This is the front door of a stainless control cabinet. It closes an opening 360 mm wide and 575 mm high in a wall 464 mm wide. All positions are from the opening's centre, right and up positive, seen from outside.

It carries a main isolator at (105, 217), with a 22 mm barrel, a 3 mm key on top and a 4 mm peg 20 mm below centre. A quarter-turn latch sits at (-104, -166); its 22 mm barrel has two upright flats 20 mm apart. A 120 mm fan is at (0, -193), with M4 screws on a 105 mm square. Two M8 screws at (±87, 12) hold a cable clamp, and an M4 earth stud sits at (165, -2).

A hinge, 560 mm long, is welded to the right edge by a leaf 12 mm wide. Neither switch nor latch may turn in the sheet. People wipe the door daily and lean on it. Yearly need: 100.

A flat sheet would flex under the isolator's handle and offer the hinge no edge. I fold a shallow pan from 2 mm 304, 400 x 615 mm, with all four edges turned back 20 mm. It laps the opening by 20 mm on every side, and the turned edge takes the 12 mm hinge leaf. The corners close to half a millimetre and are welded.

The holes do the work of stopping rotation. The isolator's 22.3 mm hole has a key notch 3.2 mm wide, and a 4.2 mm hole below it for the peg. The latch's hole is a double D, 20.2 mm across its flats. The laser cuts these shapes as easily as round holes.

The fan gets a 114 mm opening and four 4.5 mm holes. The cable clamp has two 9 mm holes, and the earth stud is pressed into a 4 mm one. The pan's rim is broken by 0.3 mm, because hands pull the door there.

CAD program (build123d, mm):

```python
"""Door, seen from outside: x runs right from the opening's centre, y up from the floor, so that the opening's centre is at y = 478. The outer face is z = 0, and the edges turn back toward -z."""

import math
from collections import namedtuple
from build123d import *

SKIN = 2
DOOR_W = 400
DOOR_H = 615
DOOR_DEPTH = 20
DOOR_Z = 478
ISOLATOR_AT, LATCH_AT, FAN_AT, LOOM_SCREWS, LOOM_Z = (105, 695), (-104, 312), (0, 285), 174, 490
FAN = 120
FAN_SCREWS = 105
DOOR_EARTH_AT = (165, 476)
PANEL_HOLE, PANEL_KEY, PANEL_KEY_OVER = 22.3, 3.2, 24.1  # IEC 60947-5-1 cut-out for 22 mm operators, and its key notch
ISOLATOR_PEG, ISOLATOR_PEG_AT, LATCH_FLATS, KEY_PLAY = 4, (0, -20), 20, 0.2  # keep the switch and the latch's housing from turning in the door
EDGE_BREAK = 0.3  # on the cut edges of pieces that are too large to tumble
BAND_T = 1
CUP_THREAD = 9.73
CUP_THREAD_PITCH = 0.907
PITCH = {3: 0.5, 4: 0.7, 5: 0.8, 6: 1, 8: 1.25, 10: 1.5, 12: 1.75, 16: 2, CUP_THREAD: CUP_THREAD_PITCH}
CLEAR = {3: 3.4, 4: 4.5, 5: 5.5, 6: 6.6, 8: 9, 10: 11, 12: 13.5}
SINK, PROUD = 0.4, 0.1  # for countersunk holes, of which this door has none
HIGH = (Align.CENTER, Align.CENTER, Align.MAX)
FLIP = Rot(180, 0, 0)
Holes = namedtuple("Holes", "spots kind d depth head fine under", defaults=[0, 0, 1])


def corners(size, z=0, at=(0, 0), facing=1):
    """Spots at the corners of a rectangle."""
    return [Pos(at[0] + i * size[0] / 2, at[1] + k * size[1] / 2, z) * (FLIP if facing < 0 else Pos()) for i in (-1, 1) for k in (-1, 1)]


def tap_drill(d, fine=0):
    return round((d - (fine or PITCH[d])) * 20) / 20


def drilled_depth(h):
    return h.depth + (math.ceil(4 * PITCH[h.d]) / 2 if h.kind == "tap" else h.under)


def cut_holes(holes):
    """Cuts sets of holes into the piece that is being built."""
    for h in holes:
        with Locations(*h.spots):
            Cylinder(h.d / 2, h.depth, align=HIGH, mode=Mode.SUBTRACT)
            if h.kind in ("tap", "ream"):
                Cylinder(tap_drill(h.d) / 2 if h.kind == "tap" else h.d / 2 - 0.1, drilled_depth(h), align=HIGH, mode=Mode.SUBTRACT)
            if h.kind == "sink":
                top = 1.12 * h.head + SINK + PROUD + BAND_T
                with Locations((0, 0, BAND_T)):  # the cutter's cone starts above the face
                    Cone(h.d / 2, top, top - h.d / 2, align=HIGH, mode=Mode.SUBTRACT)


def outer_radius(t):
    """Of a bend: sheet takes one thickness inside, plate two."""
    return 2 * t if t <= 3 else 3 * t


def folded(plane, outline, t):
    """Section of a bent sheet: outline is its outer face, with the metal on its left."""
    points = [Vector(p) for p in outline]
    ways = [(b - a).normalized() for a, b in zip(points, points[1:])]
    lefts = [Vector(-w.Y, w.X) for w in ways]
    inner = [p + (a + b) * (t / (1 + a.dot(b))) for p, a, b in zip(points, lefts[:1] + lefts, lefts + lefts[-1:])]
    with BuildSketch(plane) as sketch:
        Polygon(*[(p.X, p.Y) for p in points + inner[::-1]], align=None)
        for p, q, a, b in zip(points[1:], inner[1:], ways, ways[1:]):
            for corner, radius in zip((p, q) if a.cross(b).Z > 0 else (q, p), (outer_radius(t), outer_radius(t) - t)):
                fillet(sketch.vertices().sort_by_distance(corner)[0], radius)
    return sketch.sketch


def break_edges(edges, size):
    """Deburrs the piece that is being built. With size 0 it stays as the laser leaves it, which gives its flat pattern."""
    if size:
        chamfer(edges, size)


def channel(plane, width, depth, t):
    return folded(plane, [(width / 2, -depth), (width / 2, 0), (-width / 2, 0), (-width / 2, -depth)], t)


def pan(width, length, depth, t, edge, open_rear=False):
    """A sheet with its edges bent down from z = 0, and its corners closed to half a millimetre. The bends' reliefs are open until they are welded"""
    r = outer_radius(t)
    front, rear = r - length / 2, length / 2 - r * (not open_rear)
    ends = [(-length / 2, -depth), (-length / 2, 0), (length / 2, 0)] + [(length / 2, -depth)] * (not open_rear)
    with BuildPart() as sheet:
        extrude(channel(Plane.XZ.offset(-front), width, depth, t), rear - front, dir=(0, 1, 0))
        extrude(folded(Plane.YZ, ends[::-1], t), width / 2 - r, both=True)
        with Locations(*[(0, side * (length - t) / 2, -r) for side in (-1, 1)[:2 - open_rear]]):
            Box(width, t, depth - r, align=HIGH)
        with Locations(*[(side * (width - t) / 2, (t + 0.5) / 2 * open_rear, -r) for side in (-1, 1)]):
            Box(t, length - (2 - open_rear) * (t + 0.5), depth - r, align=HIGH)
        rim, corner_ends = sheet.edges().group_by(Axis.Z)[0], sheet.edges().filter_by(Axis.Z).group_by(Axis.Z)[0]
        open_end = sheet.edges().group_by(Axis.Y)[-1] if open_rear else []
        break_edges([e for e in sheet.edges() if e in rim or e in corner_ends or e in open_end], edge)
    return sheet.part


def through(spots, d, depth):
    return Holes(spots, "drill", d, depth)


STUD_HOLE = 4


def loom_screws(z):
    return [Pos(side * LOOM_SCREWS / 2, LOOM_Z, z) for side in (-1, 1)]


edge = EDGE_BREAK

with BuildPart() as door:
    with Locations((0, DOOR_Z)):
        add(pan(DOOR_W, DOOR_H, DOOR_DEPTH, SKIN, edge))
    with BuildSketch():  # the latch's double D, and the isolator's hole with its key notch
        with Locations(LATCH_AT):
            Circle(PANEL_HOLE / 2)
            Rectangle(LATCH_FLATS + KEY_PLAY, 2 * PANEL_HOLE, mode=Mode.INTERSECT)
        with Locations(ISOLATOR_AT):
            Circle(PANEL_HOLE / 2)
            Rectangle(PANEL_KEY, PANEL_KEY_OVER - PANEL_HOLE / 2, align=(Align.CENTER, Align.MIN))
    extrude(amount=-SKIN, mode=Mode.SUBTRACT)
    cut_holes([through([Pos(ISOLATOR_AT) * Pos(ISOLATOR_PEG_AT)], ISOLATOR_PEG + KEY_PLAY, SKIN), through([Pos(FAN_AT)], FAN - 6, SKIN),
               through(corners((FAN_SCREWS, FAN_SCREWS), 0, FAN_AT), CLEAR[4], SKIN), through(loom_screws(0), CLEAR[8], SKIN), through([Pos(DOOR_EARTH_AT)], STUD_HOLE, SKIN)])

result = door.part
```
